- Takes cleaned air from a fan and turns it sideways, past electrics, toward a robot's left flank.
- Datum: fan axis at the joint face; x to the flank, z up, depth away from the fan.
- A hood is cemented to the joint face. It has a 110 mm hole before the fan. Its open side, from x 92 to its mouth near x 206 and z -33 to 49, must be fed and otherwise closed.
- The hood's glue face is a 124 mm square round the axis and a strip from z -41 to 57 out to the mouth.
- Fan screws: 4.2 mm with 8 mm heads, at ±52.5 mm both ways; they clamp this part too.
- A liquid tank stands 47 mm from the joint face.
- Low pressure, about 200 Pa; no fuel for a fire.
- Needed: 200 a year.

Air has to cross from the fan to the hood's open side within 47 mm of depth. The duct is a shallow tray 39 mm deep, which leaves 8 mm to the tank. A 114 mm drum catches the fan's stream, and an arm 78 mm high leads it to x 148. The arm passes between the fan's screw heads, which leave 97 mm.

From x 92 to 146 the arm lies open against the hood: 54 x 74 = 4,000 mm², more than the arm's own 37 x 74 = 2,700. The arm is thus the narrow place, and the flow needs a test. Beyond it the flat flange runs on to the mouth and closes the hood.

All of it draws in one direction, so a two-plate tool with 1 degree of draft makes it in flame-retardant ABS. Walls and flange are 2 mm. The far edge has a 5 mm radius, and 10 mm radii join drum and arm. Four 4.5 mm holes take the fan's screws.

CAD program (FreeCAD, mm):

```python
"""Outlet duct. Screwed on with the fan; with the hood it leads the air past the electrics to the flank.

Drawn where it stands in the robot: the brief's datum lies at (0, 37, 310), and depth runs toward -y."""

import math
import FreeCAD as App
import Part
from FreeCAD import Vector

WALL, TRIM_GAP = 3, 0.2  # formed covers, after drawing; play under their trimmed edges
CLEAR = {3: 3.4, 4: 4.5, 5: 5.5, 6: 6.6}
DRAFT = 3
MOULD_DRAFT = 1
LAND_Z = 226
RING_T = 10
FOOT_Z, TOP_Z, SEAM_Y = LAND_Z + RING_T + TRIM_GAP, 960, 30
FOOT_HALF, BELLY_HALF, WAIST_HALF, TOP_HALF, BELLY_Z, WAIST_Z = 218, 189, 169, 164, 625, 725
DUCT_Z = 310
DUCT_Y = 77
FAN_BOLTS = 105
FAN_SIZE = 120
FAN_T = 38
OUTLET_W, OUTLET_H, OUTLET_WALL, OUTLET_FRONT, OUTLET_LIP, OUTLET_EDGE = 66, 86, 2, -2, 6, 5  # cleaned air leaves by the left flank, round the corner from the inlet
OUTLET_DRUM, OUTLET_ARM, OUTLET_LAP, OUTLET_JOINT = 114, 78, (90, 148), DUCT_Y - FAN_T - OUTLET_WALL  # over the lap, the air steps back from the duct into the hood
OUTLET_Y, OUTLET_Z = OUTLET_JOINT - OUTLET_WALL + OUTLET_W / 2, DUCT_Z + 8
OUTLET_GAP = 2.6
Y = Vector(0, 1, 0)


def tan(degrees):
    return math.tan(math.radians(degrees))


def both(v):
    return -v, v


def eased(v, low, high):
    share = min(max((v - low) / (high - low), 0), 1)
    return share * share * (3 - 2 * share)


def half_width(z):
    """Half the tower's width at the seam: a tapering belly, a waist, and a slimmer upper tower."""
    belly = FOOT_HALF + (BELLY_HALF - FOOT_HALF) * (z - FOOT_Z) / (BELLY_Z - FOOT_Z)
    upper = WAIST_HALF + (TOP_HALF - WAIST_HALF) * (z - WAIST_Z) / (TOP_Z - WAIST_Z)
    return belly + (upper - belly) * eased(z, BELLY_Z, WAIST_Z)


def flank_lean(z):
    return math.degrees(math.atan((half_width(z - 1) - half_width(z + 1)) / 2))


OUTLET = Vector(half_width(OUTLET_Z) - (OUTLET_Y - SEAM_Y) * tan(DRAFT), OUTLET_Y, OUTLET_Z)
OUTLET_NORMAL = Vector(1, tan(DRAFT), tan(flank_lean(OUTLET_Z))).normalize()
MOUTH, OUTLET_PLATE, OUTLET_HUB = OUTLET - OUTLET_NORMAL * (WALL + OUTLET_GAP), FAN_SIZE + 4, Vector(0, OUTLET_JOINT, DUCT_Z)


def mouth_point(z):
    """Where the mouth's plane crosses the joint at that height."""
    n = OUTLET_NORMAL
    x = MOUTH.x - ((OUTLET_JOINT - MOUTH.y) * n.y + (z - MOUTH.z) * n.z) / n.x
    return Vector(x, OUTLET_JOINT, z)


def outlet_flange():
    """What duct and hood are cemented on: a square before the fan, and a strip from there to the flank."""
    corner = OUTLET_HUB - Vector(OUTLET_PLATE / 2, OUTLET_WALL, OUTLET_PLATE / 2)
    plate = Part.makeBox(OUTLET_PLATE, OUTLET_WALL, OUTLET_PLATE, corner)
    plate = plate.makeFillet(4, [e for e in plate.Edges if abs(e.Length - OUTLET_WALL) < 0.01])
    low, high = (OUTLET_Z + v for v in both(OUTLET_H / 2 + OUTLET_LIP))
    start = Vector(0, OUTLET_JOINT, low)
    outline = Part.makePolygon([start, mouth_point(low), mouth_point(high), Vector(0, OUTLET_JOINT, high), start])
    strip = Part.Face(outline).extrude(Y * -OUTLET_WALL)
    return plate.fuse(strip).removeSplitter()


def arc(start, centre, end):
    """The shorter arc about a centre."""
    middle = (start + end - centre * 2).normalize()
    return Part.Arc(start, centre + middle * start.distanceToPoint(centre), end).toShape()


def room_outline(y, inset):
    """The drum and the arm in outline, drawn in by an inset."""
    hub = Vector(0, y, DUCT_Z)
    drum, corner, hollow = OUTLET_DRUM / 2 - inset, 10 - inset, 10 + inset
    low = OUTLET_Z - OUTLET_H / 2 + inset
    high = low + OUTLET_ARM - 2 * inset
    end = OUTLET_LAP[1] - inset

    def hollow_centre(z):
        return Vector(math.sqrt((drum + hollow) ** 2 - (z - DUCT_Z) ** 2), y, z)

    upper, lower = hollow_centre(high + hollow), hollow_centre(low - hollow)
    drum_top = hub + (upper - hub) * (drum / (drum + hollow))
    drum_bottom = hub + (lower - hub) * (drum / (drum + hollow))
    top_start, top_end = Vector(upper.x, y, high), Vector(end - corner, y, high)
    end_top, end_bottom = Vector(end, y, high - corner), Vector(end, y, low + corner)
    bottom_end, bottom_start = Vector(end - corner, y, low), Vector(lower.x, y, low)
    return Part.Wire([
        arc(drum_top, upper, top_start),
        Part.LineSegment(top_start, top_end).toShape(),
        arc(top_end, Vector(end - corner, y, high - corner), end_top),
        Part.LineSegment(end_top, end_bottom).toShape(),
        arc(end_bottom, Vector(end - corner, y, low + corner), bottom_end),
        Part.LineSegment(bottom_end, bottom_start).toShape(),
        arc(bottom_start, lower, drum_bottom),
        Part.Arc(drum_bottom, hub - Vector(drum, 0, 0), drum_top).toShape(),
    ])


def outlet_room(wall=0):
    """The outlet duct, less a wall: a drum before the fan, and an arm."""
    front = OUTLET_FRONT + wall
    taper = (OUTLET_JOINT - front) * tan(MOULD_DRAFT)
    room = Part.makeLoft([room_outline(OUTLET_JOINT, wall), room_outline(front, wall + taper)], True, True)
    return room.makeFillet(OUTLET_EDGE - wall, [e for e in room.Edges if e.CenterOfMass.y < front + 0.01])


def outlet_pins():
    """What leaves moulded holes of that mean diameter: pins with 0.6 degrees of draft."""
    d, depth = CLEAR[4], OUTLET_WALL
    return [
        Part.makeCone(d / 2 + depth / 2 * tan(0.6), d / 2 - depth / 2 * tan(0.6), depth,
                      Vector(x, OUTLET_JOINT - OUTLET_WALL, DUCT_Z + z), Y)
        for x in both(FAN_BOLTS / 2) for z in both(FAN_BOLTS / 2)
    ]


duct = outlet_flange().fuse(outlet_room())
duct = duct.cut([outlet_room(OUTLET_WALL), *outlet_pins()])

result = duct.removeSplitter()
Part.show(result)
```
